This is the turning half of a pepper mill's grinder, driven clockwise from above at 0.4 N m, or 4.2 N m if a stone jams it, and fed with corns up to 6 mm. With the lower edge of the fixed ring's fine teeth as datum, the ring's bore narrows from 18.4 mm at 30 degrees to the axis over 3.8 mm, with 36 slanting grooves, then opens through five ribs to a mouth of 10.5 mm radius at 10.1 mm height; the cone works from contact down to 2.4 mm lower. It sits on a 4 mm square spindle that ends in a shoulder and an M3 thread, a 7.6 mm spring presses on its top with up to 17 N, and 10,000 are needed yearly for dry food use.

Corns must be drawn in, cracked, then ground, so the cone has two zones. The lower one matches the ring's 30 degree slope and carries 30 fine grooves, slanted against the ring's so that the edges cross. Above it, four spiral flutes twist through 60 degrees and screw the corns down. Their roots lie 3.8 mm from the axis at the top, which leaves more than 6 mm to the ring's wall between its ribs.

The height is 10 mm, so at contact the cone still lies inside the ring. A 4.15 mm square socket takes the torque. Halfway up, the flutes are centred on its flats, which keeps at least 1 mm of wall at the corners. A 10 mm recess below hides an M3 nut, which clamps a 1.7 mm floor against the spindle's shoulder.

I mould it from 420 stainless powder, with a slide for each flute, then sinter and harden it. That forms all the teeth without cutting.

The part in FreeCAD (millimetres):

```python
"""Cone burr."""

import FreeCAD as App
import Part
from FreeCAD import Vector
from math import cos, radians, sin, tan

BURR_R = 9.2
CONE_TEETH = 30
CONE_FLUTES = 4
FINE_H = 3.8
BURR_ANGLE = 30
ENTRY_DEPTH = 0.9
EXIT_DEPTH = 0.3
CONE_TWIST = -7
FLUTE_TWIST = -60
BURR_SLOPE = tan(radians(BURR_ANGLE))
THROAT_R = BURR_R - FINE_H * BURR_SLOPE
FLUTE_TIP, FLUTE_R, FLUTE_ROOTS = 6, 6, (5.6, 4.4, 3.8, 3.8)  # a corn of 6 drops between the roots and is cracked by the tips
CONE_H, CONE_BREAK, RECESS_D, CONE_RECESS, SOCKET_Z = 10, 3, 10, 2.7, 4.4
SQUARE_EDGE = 0.3
SQUARE_HOLE = 4.15
M3 = (3, 0.5, 2.2)
SEAM_ANGLE = -8  # the seam of the revolved cone lies in a groove, so that it splits no tooth


def polar(radius, angle):
    return radius * cos(radians(angle)), radius * sin(radians(angle))


def fine_groove(teeth, twist, side):
    """One slanting groove between fine teeth, from the exit at z = 0; side is 1 in the ring and -1 in the cone"""
    sections = []
    for z, r, depth, turn in ((0, BURR_R, EXIT_DEPTH, 0), (FINE_H, THROAT_R, ENTRY_DEPTH, twist)):
        corners = ((-0.05, 0), (depth, 0.3), (-0.05, 0.95), (-1, 0.5))  # depth, and place within the pitch
        points = [Vector(*polar(r + side * d, turn + side * place * 360 / teeth), z) for d, place in corners]
        sections.append(Part.makePolygon(points + points[:1]))
    return Part.makeLoft(sections, True, True)


def flute():
    """One spiral flute of the cone, which grows shallower on its way down"""
    sections = []
    for k, root in enumerate(FLUTE_ROOTS):
        rise = k / (len(FLUTE_ROOTS) - 1)
        z = FINE_H + rise * (CONE_H - FINE_H)
        center = Vector(*polar(root + FLUTE_R, (rise - 0.5) * FLUTE_TWIST), z)
        sections.append(Part.Wire(Part.makeCircle(FLUTE_R, center)))
    return Part.makeLoft(sections, True, False, False, 8)


def around(tool, count):
    """Copies of a tool, evenly turned about the z axis"""
    return [tool.rotated(Vector(0, 0, 0), Vector(0, 0, 1), k * 360 / count) for k in range(count)]


profile = [
    Vector(x, 0, z)
    for x, z in (
        (RECESS_D / 2, 0), (BURR_R, 0), (BURR_R - CONE_BREAK * BURR_SLOPE, CONE_BREAK), (FLUTE_TIP, FINE_H),
        (FLUTE_TIP, CONE_H), (0, CONE_H), (0, CONE_RECESS), (RECESS_D / 2 - 0.2, CONE_RECESS),
    )
]
cone = Part.Face(Part.makePolygon(profile + profile[:1])).revolve(Vector(0, 0, 0), Vector(0, 0, 1), 360)
cone = cone.rotated(Vector(0, 0, 0), Vector(0, 0, 1), SEAM_ANGLE)
cone = cone.cut(around(fine_groove(CONE_TEETH, CONE_TWIST, -1), CONE_TEETH))
cone = cone.cut(around(flute(), CONE_FLUTES))

socket = Part.makeBox(SQUARE_HOLE, SQUARE_HOLE, CONE_H, Vector(-SQUARE_HOLE / 2, -SQUARE_HOLE / 2, SOCKET_Z))
socket = socket.makeFillet(SQUARE_EDGE, [edge for edge in socket.Edges if edge.BoundBox.ZLength > CONE_H / 2])
screw_hole = Part.makeCylinder(M3[0] / 2 + 0.1, CONE_H)

result = cone.cut(socket).cut(screw_hole).removeSplitter()
Part.show(result)
```
